Below a dryer's door, a plastic apron 430 mm wide, 12.7 mm thick and 0.3 kg in mass is held at each end by a bracket on the module's pan, which makes 300 brackets a year. Taking the pan's top and the cabinet's front face as datum, the apron's back leans rearward by 10° and its M6 countersunk screw meets that back 29.2 mm up and 2.2 mm in; the 3 mm pan starts 4 mm in, has a welded kerb 3 mm thick and 8 mm high along that edge, and offers two 6.6 mm holes, 22 and 40 mm in, for M6 screws from below. The bracket must stay hidden behind the apron, whose top edge is about 55 mm up, and must not touch the kerb.

The apron leans and the pan is level, so the bracket's main task is to join two faces at 80° with threads in both. A solid block does this without a bend to set. I saw it from 19.05 x 38.1 mm 6061-T6 bar and mill the front and the notch.

The bar's 38.1 mm is the height. It leaves 6 mm of metal above the apron's screw and ends well below the apron's top edge. The 19.05 mm width leaves 6.5 mm either side of an M6 thread. The front is milled to the apron's lean, so the plastic lies flat on it and is not bent by its screw, whose thread runs 14 mm deep, square to that face.

The pan's kerb stands in the way at the front. A notch 9 mm high, cut back to 8 mm behind the datum, clears it by 1 mm above and behind. Some 40 mm of foot remain on the pan, with two M6 threads 18 mm apart, so the block cannot turn. It is symmetrical, so one part serves both ends.

The part in OpenSCAD (millimetres):

```openscad
// Apron block. y = 0 is the cabinet's front face; the pan's top lies at z = PAN_Z, 23.04 above the origin.

$fn = 96;

eps = 0.01;

GAUGE_11 = 3.04;
PITCH = 1;  // M6

PLINTH_H = 20;
PAN_Z = PLINTH_H + GAUGE_11;
PAN_FRONT = 4;
KERB_H = 8;
KERB_ROOM = 1;
APRON_T = 12.7;
APRON_SCREW = [180, -237];
APRON_BLOCK_W = 19.05;
APRON_BLOCK_H = 38.1;
APRON_BLOCK_BACK = 48;
APRON_BLOCK_Y = [22, 40];
TILT = 10;
BOWL_AT = [0, 52.5, 284];
DOOR_FRONT = 22;

// up along the leaning apron, and out of its front
UP = [0, sin(TILT), cos(TILT)];
OUT = [0, -cos(TILT), sin(TILT)];

// Where a line reaches that height.
function down_to(height, start, way) =
    start + way * ((height - start.z) / way.z);

// Blind tapped hole along +z, drilled three pitches deeper than the thread.
module tap(d, depth) {
    translate([0, 0, -eps]) {
        cylinder(d = d, h = depth + eps);
        cylinder(d = d - PITCH, h = depth + 3 * PITCH + eps);
    }
}

seat = BOWL_AT + UP * APRON_SCREW[1] + OUT * (DOOR_FRONT - APRON_T);
low = down_to(PAN_Z, seat, UP);
high = down_to(PAN_Z + APRON_BLOCK_H, seat, UP);

difference() {
    rotate([90, 0, 90])
        linear_extrude(APRON_BLOCK_W, center = true)
            polygon([
                [low.y, low.z],
                [APRON_BLOCK_BACK, low.z],
                [APRON_BLOCK_BACK, high.z],
                [high.y, high.z]
            ]);

    // room for the kerb
    translate([-APRON_BLOCK_W / 2 - eps, low.y - eps, PAN_Z - eps])
        cube([
            APRON_BLOCK_W + 2 * eps,
            PAN_FRONT + GAUGE_11 + KERB_ROOM - low.y + eps,
            KERB_H + KERB_ROOM + eps
        ]);

    // apron screw, square to the leaning face
    translate(seat)
        rotate([90 - TILT + 180, 0, 0])
            tap(6, 14);

    // screws up through the pan
    for (y = APRON_BLOCK_Y)
        translate([0, y, PAN_Z])
            tap(6, 11);
}
```
